A gear shaft drives a ring, and each runs in its own bearings. Their axes can be up to 0.1 mm apart. Design the part that joins them without any play, carries 8 N m both ways, and pushes sideways on the bearings with less than 10 N.

Datum: the common axis. The ring offers a seat of 94 mm diameter with six M3 threads on an 86 mm circle, the first at 0 degrees. Inside 79 mm diameter it stands clear by 1.5 mm. Inside 61.5 mm it is open, and a fixed clamp ring there stands clear by 2.5 mm. The shaft's hub comes from the other side: a 36 mm flange with a 19 mm spigot and M3 threads at x -7, 0 and 7, y 13 and -13. The hub can slide along its shaft before it is clamped, so it will suit any thickness you choose.

The drive runs day and night, reverses at every move and gets no lubrication. Quantity: 400 a year.

Sliding joints have play and wear, so the part flexes instead. It is one flat plate of hard 301 spring stainless, 1.5 mm thick, cut by laser and tumbled to take the burr off the leaves.

Long cuts leave a middle pad for the hub, a floating frame and an outer rim for the ring. Two leaves join pad to frame, and two more, at right angles, join frame to rim. Each pair bends for an offset in one direction.

The leaves are 1.1 mm wide and 30 mm long. A pair has a stiffness of 24EI/L³ = 28 N/mm, so 0.1 mm costs 2.8 N without torque. Torque runs along the leaves: at 19.55 mm from the axis, 8 N m gives 205 N in each, or 124 MPa. One way it pushes them, and they would buckle at π²EI/L² = 347 N at the earliest. Bending at their ends comes on top and is to be tested.

The play sets that width. The plate has 0.1 mm all round, both in the ring's seat and on the hub's spigot, so by itself it can be clamped 0.2 mm off centre. As the ring turns, that adds to the axes' 0.1 mm, and with leaves of 1.5 mm, at 71 N/mm a pair, 0.3 mm would cost 21 N. At 1.1 mm it costs 8.4 N without torque. But 8 N m the other way pulls each leaf with F = 205 N, which stiffens the pair by 2 · 1.2F/L = 16 N/mm, and 0.3 mm would then cost 13 N. So the rim is also centred in the ring's seat, with three equal shims that fill its 0.1 mm gap and come out once its screws are drawn. That leaves 0.2 mm, which costs 9 N at 8 N m.

The outer cuts turn with a 14 mm radius, which keeps them within 40 mm of the axis and clear of the rim's screws at 43 mm.

The model, in build123d:

```python
"""Coupling plate."""

import math
from build123d import *

CLEAR = {2: 2.4, 2.5: 2.9, 3: 3.4, 4: 4.5, 5: 5.5}
CLAMP_SCREWS = 6
COUPLING_T = 1.5
COUPLING_SEAT_D, COUPLING_PLAY = 94, 0.2  # three shims centre the rim while its screws are drawn
COUPLING_PCD = 86
PAD_W, FRAME_W = 34, 8  # the hub's pad, and the floating frame between the two pairs of leaves
LEAF_W, LEAF_L, LEAF_GAP = 1.1, 30, 2
PAD_CORNER, FRAME_CORNER = 3, 14
HUB_SPIGOT_D = 19
HUB_HOLES = [(x, y) for x in (-7, 0, 7) for y in (-13, 13)]


def circle_of(count, pcd, start=0.0):
    """Points evenly spaced on a pitch circle."""
    turns = [math.radians(start + 360 * k / count) for k in range(count)]
    return [(pcd / 2 * math.cos(a), pcd / 2 * math.sin(a)) for a in turns]


def turned_by(points, angle):
    c, s = math.cos(math.radians(angle)), math.sin(math.radians(angle))
    return [(x * c - y * s, x * s + y * c) for x, y in points]


COUPLING_HOLES = circle_of(CLAMP_SCREWS, COUPLING_PCD)


def coupling_outline():
    """Each cut runs along the inside of one leaf, round two corners, and along the outside of the leaf opposite."""
    pad = (PAD_W + LEAF_GAP) / 2
    over_leaf = LEAF_GAP + LEAF_W
    frame = pad + LEAF_GAP + FRAME_W
    inner = [(pad - LEAF_L, pad), (pad, pad), (pad, -pad - over_leaf), (-pad, -pad - over_leaf)]
    outer = [(frame, LEAF_L / 2), (frame, -frame - over_leaf), (-frame - over_leaf, -frame - over_leaf), (-frame - over_leaf, LEAF_L / 2)]
    with BuildSketch() as outline:
        Circle((COUPLING_SEAT_D - COUPLING_PLAY) / 2)
        Circle((HUB_SPIGOT_D + COUPLING_PLAY) / 2, mode=Mode.SUBTRACT)
        for corners, radius in ((inner, PAD_CORNER), (outer, FRAME_CORNER)):
            for angle in (0, 180):
                with BuildLine(mode=Mode.PRIVATE) as middle:
                    FilletPolyline(turned_by(corners, angle), radius=radius)
                SlotArc(middle.wire(), LEAF_GAP, mode=Mode.SUBTRACT)
        with Locations(HUB_HOLES + COUPLING_HOLES):
            Circle(CLEAR[3] / 2, mode=Mode.SUBTRACT)
    return outline.sketch


with BuildPart() as plate:
    extrude(coupling_outline(), COUPLING_T)

result = plate.part
```
